Design the rod between the slider and the sealing tip of a small syringe pump for warm oil.

- The tip runs in a 12 mm bore and follows it alone. The rod must never touch the bore, which it enters by up to 65 mm.
- The tip's rear face has an M4 thread 9.5 mm deep. A 0.8 mm washer lies on that face.
- The slider's fork is 6 mm thick with a 5 mm slot, open at the front. Its underside stands 72.6 mm above the tip's rear face. It has a 0.8 mm washer on each side and a 5 mm high self-locking M4 nut on top.
- The rod must be held against turning while the nut is tightened, with the pump in place and the slider at the top.
- A blocked needle loads it with 400 N in compression.
- Oil at 70 °C, washing in alcohol.
- 300 a year.

Between its two washers the rod has 72.6 less 1.6 mm, so it is 71 mm from shoulder to shoulder. I cut it from bright 316 bar of 6 mm, which suits oil and alcohol and leaves 3 mm all round in the bore. As a pinned column it has an Euler load of π² x 193,000 x 63.6 / 71² = 24 kN, but that would be 850 MPa on its 28.3 mm², and 316 yields at about 205 MPa. So it yields before it buckles: at the spanner flats, where 26 mm² are left, at about 26 x 205 = 5.3 kN, still far above 400 N.

Each end is turned down to an M4 stud. The lower one is 9 mm long, so 8.2 mm enters the tip's 9.5 mm thread and the shoulder seats on its washer. The upper one is 14 mm, for washer, fork, washer and nut: 0.8 + 6 + 0.8 + 5 = 12.6 mm, with 1.4 mm to spare. In the 5 mm slot it can shift until the bore has lined it up.

A 1.5 mm undercut of 3.1 mm diameter at each shoulder gives the thread room to end. Two flats, 5 mm across, lie 3 to 10 mm below the upper shoulder for a spanner.

The part in build123d (millimetres):

```python
"""Plunger. A slim rod with a stud at each end. Only its tip is guided.

z = 0 is the lower shoulder, 0.8 mm above the tip's rear face.
"""

from build123d import *

SIDES = (1, -1)
CUT = Mode.SUBTRACT
PLUNGER_D = 6
PLUNGER_L = 71
PLUNGER_M = 4
PLUNGER_AF = 5
TIP_STUD = 9
LUG_STUD = 14
STUD_ROOT = 3.1
STUD_RELIEF = 1.5
FLATS_FROM, FLATS_TO = PLUNGER_L - 10, PLUNGER_L - 3


def block(x0, x1, y0, y1, z0, z1, mode=Mode.ADD):
    """A box of the open part, by its faces."""
    with Locations(((x0 + x1) / 2, (y0 + y1) / 2, (z0 + z1) / 2)):
        Box(abs(x1 - x0), abs(y1 - y0), abs(z1 - z0), mode=mode)


def turned(*outline):
    """The solid of an outline (diameter, z) about z."""
    with BuildPart() as solid:
        with BuildSketch(Plane.XZ):
            with BuildLine():
                Polyline([(d / 2, z) for d, z in outline], close=True)
            make_face()
        revolve(axis=Axis.Z)
    return solid.part


def stud(shoulder, way, length):
    return [(d, shoulder + way * z) for d, z in ((PLUNGER_D, 0), (STUD_ROOT, 0), (STUD_ROOT, STUD_RELIEF), (PLUNGER_M, STUD_RELIEF), (PLUNGER_M, length - 0.5), (PLUNGER_M - 1, length), (0, length))]
with BuildPart() as plunger:
    add(turned(*stud(0, -1, TIP_STUD)[::-1], *stud(PLUNGER_L, 1, LUG_STUD)))
    for s in SIDES:
        block(s * PLUNGER_AF / 2, s * PLUNGER_D, -PLUNGER_D, PLUNGER_D, FLATS_FROM, FLATS_TO, CUT)

result = plunger.part
```
